When the robot backs into its dock, two sprung pins press on two contacts at its rear. Please design that contact; one piece serves both poles.

It mounts in a plastic block 10 mm thick and 28 mm high, through a 5.5 mm hole. The two holes are 34 mm apart, level, and the block's fixing screws have 7.6 mm heads, 38 mm either side of the middle. Behind the block there is free space for M5 nuts (4.7 mm high) and a ring terminal 0.8 mm thick.

The robot may stop up to 8 mm off in any direction, and the middle of the pin's rounded tip must still land on metal. The contact carries 8 A for hours at up to 29.4 V. The two poles must stay at least 10 mm apart. It is touched, wiped and rubbed daily, indoors. We need 2,000 a year.

An 8 mm docking error calls for a broad target, so the face is a disc 20 mm in diameter. At 34 mm spacing that leaves 14 mm between the poles and clears the fixing screws.

The contact is turned in one piece from free-cutting brass, so it adds no joint to the current's path. A nickel coat keeps the rubbed face from tarnishing.

A 22 mm M5 stem passes through the block. Behind it there is room for a nut that clamps the contact, the ring terminal and a second nut: 10 + 4.7 + 0.8 + 4.7 = 20.2 mm. The cable can thus be changed without loosening the contact.

A groove of 3.8 mm diameter under the disc lets the thread run out, so the disc seats flat. Even there 8 A passes through 11.3 mm², only 0.7 A/mm². The 4 mm disc puts the face ahead of the block.

The model, in OpenSCAD:

```openscad
// Charging contact.

$fn = 96;

edge = 0.4;

// turned steps [diameter, length]
CONTACT = [[20, 4], [5, 22]];
// groove [diameter, z, width]
CONTACT_RELIEF = [3.8, 4, 2];

module contact() {
    flange_r = CONTACT[0][0] / 2;
    flange_top = CONTACT[0][1];
    pin_r = CONTACT[1][0] / 2;
    pin_top = flange_top + CONTACT[1][1];
    relief_r = CONTACT_RELIEF[0] / 2;
    relief_z = CONTACT_RELIEF[1];
    relief_top = relief_z + CONTACT_RELIEF[2];

    rotate_extrude()
        polygon([
            [0, 0],
            // flange, both outer corners chamfered
            [flange_r - edge, 0],
            [flange_r, edge],
            [flange_r, flange_top - edge],
            [flange_r - edge, flange_top],
            // relief groove at the foot of the pin
            [relief_r, relief_z],
            [relief_r, relief_top],
            // pin, chamfered at the tip
            [pin_r, relief_top],
            [pin_r, pin_top - edge],
            [pin_r - edge, pin_top],
            [0, pin_top]
        ]);
}

contact();
```
